This is the operator's face of a welding carriage: the plate that holds the controls and shows the speed scale. It is used with gloves on, in spatter and dust.

The datum is the middle of the lower edge of the box's slope, with y up the slope, in mm.
- The slope is 99 long and 60 wide between two side plates that stand 2.1 above it.
- M3 nuts sit at x = ±24.5, y = 6 and 93. They are in lips that take up the first and last 12 of the slope. Foam strips 4 wide run under both long edges.
- Three toggle switches: 6 mm bush, body 8 x 13.2 with the long side up the slope. They are run (upper left), which is also the stop, direction (upper right) and arc (lower right). Lever down means run, travel to the left and arc on.
- One speed potentiometer: 7 mm bush, 16.5 mm body, 300° of turn for 100 to 1100 mm/min. A lug of 2.8 x 1.2, 7.8 from its axis, stops it turning. Its knob is 19 across.
- One snap-in lamp for a 5 mm hole.

Make 400 a year.

The scale has to outlast spatter and gloves, so it is engraved 0.3 mm deep in 1.5 mm 5052 aluminium rather than printed. One laser program engraves and cuts the plate, which is then anodised.

It measures 59.6 x 96 mm, 0.2 mm clear of each side plate and 1.5 mm short of each end of the slope.

The speed knob sits near the middle, at y = 52.5. The switches and lamp stand round it at x = ±14.5, y = 31 and 76. The nearest switch is 26 mm from the knob's axis, which leaves at least 12 mm between the knob's rim and the lever. The switch bodies also stay clear of the lips and the foam.

The scale has 21 ticks over 300°, so each step is 50 mm/min. They start at a radius of 10 mm, just outside the knob. A 3.4 mm hole takes the potentiometer's lug.

From bare ticks the operator couldn't read a speed, nor tell the stop from the other two switches without names. So the laser program also engraves, 3 mm high and 0.3 mm deep, 100 and 1100 at the ends of the scale, STOP above and RUN below the run switch, RIGHT above and LEFT below the direction switch, and ARC ON below the arc switch. The letters are made of straight strokes 0.4 mm wide. The switches' words begin 7 mm above or below the switch's axis, which leaves 1 mm to the 12 mm washer under its nut.

CAD program (build123d, mm):

```python
"""Panel."""

import math
from build123d import *

SIDES = (-1, 1)
CLEAR = {2.5: 2.9, 3: 3.4, 4: 4.5, 5: 5.5, 6: 6.6, 8: 8.5}
BOX_W = 60
BOX_FRONT = 50
BOX_H = 120
SLOPE = 45
SLOPE_L = (BOX_H - BOX_FRONT) / math.sin(math.radians(SLOPE))
PANEL_W, PANEL_L, PANEL_T = BOX_W - 0.4, 96, 1.5
PANEL_SCREWS = [(24.5 * a, SLOPE_L / 2 + 43.5 * b) for a in SIDES for b in SIDES]
TOGGLES, LAMP_AT, DIAL_AT = [(-14.5, 76), (14.5, 76), (14.5, 31)], (-14.5, 31), (0, 52.5)
TICKS = 21
TICK_R = (10, 12, 13.5)
DIAL_SWEEP = 300
DIAL_LUG = 7.8  # keeps the potentiometer from turning
# Engraved words and their middles, clear of the ticks and of the switches' 12 mm washers
LABELS = {"100": (-6, 38.5), "1100": (6, 38.5), "STOP": (-14.5, 84.5), "RUN": (-14.5, 67.5), "RIGHT": (14.5, 84.5), "LEFT": (14.5, 67.5),
          "ARC ON": (14.5, 22.5)}
LETTER_W, LETTER_H, LETTER_PITCH, STROKE = 2, 3, 2.7, 0.4
# A letter's strokes run between the keys of a number pad: 1 is at the lower left, 9 at the upper right
LETTERS = {"A": "1793 46", "C": "9713", "E": "9713 46", "F": "971 46", "G": "971365", "H": "17 46 39", "I": "28", "L": "713", "N": "1739",
           "O": "17931", "P": "17964", "R": "17964 53", "S": "974631", "T": "79 28", "U": "7139", "0": "17931", "1": "28", " ": ""}


def dial_ticks():
    """Both ends of each tick of the speed scale."""
    angles = [math.radians(90 + DIAL_SWEEP / 2 - k * DIAL_SWEEP / (TICKS - 1)) for k in range(TICKS)]
    return [[(DIAL_AT[0] + r * math.cos(a), DIAL_AT[1] + r * math.sin(a)) for r in (TICK_R[0], TICK_R[2 - k % 2])] for k, a in enumerate(angles)]


def label_strokes():
    """Both ends of each stroke of the lettering."""
    across, up = (LETTER_W - STROKE) / 2, (LETTER_H - STROKE) / 2
    strokes = []
    for text, (x, y) in LABELS.items():
        for k, letter in enumerate(text):
            middle = x + (k - (len(text) - 1) / 2) * LETTER_PITCH
            keys = {str(3 * row + column + 1): Vector(middle + (column - 1) * across, y + (row - 1) * up) for row in range(3) for column in range(3)}
            strokes += [(keys[a], keys[b]) for run in LETTERS[letter].split() for a, b in zip(run, run[1:])]
    return strokes


def panel_outline():
    with BuildSketch() as outline:
        with Locations((0, SLOPE_L / 2)):
            RectangleRounded(PANEL_W, PANEL_L, 2)
        for places, d in ((PANEL_SCREWS, CLEAR[3]), (TOGGLES, 6.4), ([LAMP_AT], 5), ([DIAL_AT], 7.4),
                          ([(DIAL_AT[0] - DIAL_LUG, DIAL_AT[1])], 3.4)):
            with Locations(*places):
                Circle(d / 2, mode=Mode.SUBTRACT)
    return outline.sketch


with BuildPart() as panel:
    extrude(panel_outline(), amount=PANEL_T)
    with BuildSketch(Plane.XY.offset(PANEL_T)):
        for inner, outer in dial_ticks():
            SlotCenterPoint((Vector(inner) + Vector(outer)) / 2, outer, 0.15)
        for a, b in label_strokes():
            with Locations(Location((a + b) / 2, (0, 0, math.degrees(math.atan2((b - a).Y, (b - a).X))))):
                Rectangle((b - a).length + STROKE, STROKE)
    extrude(amount=-0.3, mode=Mode.SUBTRACT)

result = panel.part
```
